Design the sliding member of a small oil valve in a prosthetic knee's damper. Shut, it makes the knee carry; open, it lets the shin swing. Datum: the plane of the liner's ports, with z away from the outlet.
- Liner: bore 4.0 mm from z = -4.5 to 6; four radial ports of 1.5 mm at z = 0. Oil arrives there at up to 250 bar and leaves toward -z.
- Armature: 6 mm across, bore 2.5 mm, 4.3 mm deep, fixed to this part. Shut, its face rests on the liner at z = 6; behind it the armature has a 1.2 mm passage.
- Travel: 1 mm toward +z. It must open at least 2.3 mm².
- A spring shuts it with 0.8 to 1.1 N, and must do so at any pressure.
- Thin mineral oil; thousands of strokes a day; 1,500 a year.

The spring has only 0.8 N. The spool's end is 12.6 mm², so a difference of 1 bar between its ends would already push with 1.3 N and could hold it open. A hole right through keeps both ends at one pressure: 2 mm wide in front, for easy flow, and 1.2 mm through the tail, where the wall must last.

I turn it from stainless 420, harden it, and grind it to 3.988 mm. The 0.012 mm of play lets it slide under a light spring and still keeps the leak small.

Seven grooves run round the land, 0.2 mm wide and deep, every 0.6 mm from z = 1.0 to 4.6. A plain land could stick open under pressure: with a taper of only 0.001 mm on the radius, oil leaking back from the ports at 250 bar can press it against the liner with about 110 N; at a friction of 0.1 that is 11 N, against the spring's 0.8 N. The grooves even out the pressure round it and leave about a twentieth of that drag, 0.55 N. That leaves the spring only 0.25 N in hand, so shutting at 250 bar is still to be tested.

The front edge stands at z = -1.15, so it laps the ports by 0.4 mm when shut. The 1 mm of travel then uncovers 0.6 mm of each port, 2.6 mm² in all. Seepage past so short a lap at full pressure is still to be measured.

The tail is 2.52 mm, a press fit in the armature, and 4 mm long.

The part in FreeCAD (millimetres):

```python
"""Spool."""

import FreeCAD as App
import Part
from FreeCAD import Vector

LINER_BACK = 6
LINER_PORT_D = 1.5
SPOOL_D = 4
SPOOL_PLAY = 0.012
SPOOL_LAP = 0.4
SPOOL_GROOVES, SPOOL_GROOVE = [1 + 0.6 * k for k in range(7)], 0.2  # where each begins, and their width and depth; they even out the pressure round the land, so that it drags far less
SPOOL_TAIL_D, SPOOL_TAIL, SPOOL_BORE, SPOOL_MOUTH_D, SPOOL_MOUTH = 2.5, 10, 1.2, 2, 4  # the bore keeps both its ends at one pressure


def turning(*points):
    """The half section of a piece turned about z, through points (diameter, z)."""
    spots = [Vector(p[0] / 2, 0, p[1]) for p in points]
    return Part.Face(Part.makePolygon(spots + spots[:1]))


SPOOL_EDGE = -LINER_PORT_D / 2 - SPOOL_LAP

d, tail = SPOOL_D - SPOOL_PLAY, SPOOL_TAIL_D + 0.02
root = d - 2 * SPOOL_GROOVE
grooves = [p for z in SPOOL_GROOVES for p in ((d, z), (root, z), (root, z + SPOOL_GROOVE), (d, z + SPOOL_GROOVE))]
spool = turning(
    (SPOOL_MOUTH_D, SPOOL_EDGE),
    (d, SPOOL_EDGE),
    *grooves,
    (d, LINER_BACK),
    (tail, LINER_BACK),
    (tail, SPOOL_TAIL - 0.2),
    (tail - 2 * 0.2, SPOOL_TAIL),
    (SPOOL_BORE, SPOOL_TAIL),
    (SPOOL_BORE, SPOOL_MOUTH),
    (SPOOL_MOUTH_D, SPOOL_MOUTH),
).revolve(Vector(0, 0, 0), Vector(0, 0, 1), 360)

result = spool
Part.show(result)
```
